A toy robot's shoe hangs from its leg and tilts about this pin, up to 18° each way at 100 steps a minute. Measured from the middle of the leg's 3.5 mm nylon bar, which has a 2.95 mm hole and must hold the pin fast, the surrounding shin has 3.1 mm holes and faces at 8.5 mm on both sides. Beyond them are the shoe's two lugs. The rear one, from 8.9 to 10.7 mm, has a 4.4 mm hole open to the heel, through which the pin goes in; the front one has a 3.2 mm hole from 9.3 to 10.7 mm, with a tapered mouth. A child may pull the shoe with 90 N. The toy is used indoors, and 400,000 pins are needed a year.

The pin must go in from the heel in one push, stop by itself and stay. At 400,000 a year a headed steel pin suits: C10C wire, cold headed, then nickel-plated.

The shank is 3 mm. With 45 N at each lug, 8 mm from the bar's face, the bending is 360 N·mm; over 2.65 mm³ that is 136 MPa, which the steel bears.

The head is 4.2 mm across and 3 mm long. It does two jobs: it meets the shin's rear face and so sets the depth, and it is the journal on which the rear lug turns. A knurl where the bar grips the shank keeps the pin from turning or creeping out.

Overall the pin is 22.6 mm long, so its tip ends about 11 mm ahead of the bar's middle, just through the front lug. The last 0.8 mm tapers, to find that hole unseen.

The model, in build123d:

```python
"""Ankle pin, along z from its head's outer end, which lies 11.5 mm behind the middle of the leg bar, to its tip.

Pressed in until its head meets the shin. The knurl where the leg bar grips it isn't drawn.
"""

import math
from build123d import *

ANKLE_PIN_D = 3
ANKLE_PIN_L = 22.6
ANKLE_HEAD_D = 4.2
ANKLE_HEAD_L = 3


def outline(corners, mirrored=False, grow=0):
    """A face through corners (x, y) or (x, y, radius); mirrored: they are its right half."""
    if mirrored:
        corners = [*corners, *[(-c[0], *c[1:]) for c in corners[::-1]]]
    points = [Vector(*c[:2]) for c in corners]
    if sum(a.cross(b).Z for a, b in zip(points, points[1:] + points[:1])) < 0:
        corners, points = corners[::-1], points[::-1]
    ends, edges = [], []
    for k, here in enumerate(points):
        come, go = (here - points[k - 1]).normalized(), (points[(k + 1) % len(points)] - here).normalized()
        turn = math.atan2(come.cross(go).Z, come.dot(go))
        here += (come + go).normalized().cross(Vector(0, 0, 1)) * (grow / math.cos(turn / 2))
        radius = max(corners[k][2] + math.copysign(1, turn) * grow, 0.4) if len(corners[k]) > 2 else 0
        reach = radius * abs(math.tan(turn / 2))
        ends.append((here - come * reach, here + go * reach, come))
    for k, (start, end, come) in enumerate(ends):
        edges.append(Edge.make_line(ends[k - 1][1], start))
        if (end - start).length > 1e-6:
            edges.append(Edge.make_tangent_arc(start, come, end))
    return Face(Wire(edges))


def ankle_pin_profile():
    r, head = ANKLE_PIN_D / 2, ANKLE_HEAD_D / 2
    return [(0, 0), (head - 0.3, 0), (head, 0.3), (head, ANKLE_HEAD_L), (r, ANKLE_HEAD_L), (r, ANKLE_PIN_L - 0.8), (r - 0.45, ANKLE_PIN_L), (0, ANKLE_PIN_L)]


profile = ankle_pin_profile()

with BuildPart() as rod:
    with BuildSketch(Plane.XZ):
        add(outline(profile))
    revolve(axis=Axis.Z)

result = rod.part
```
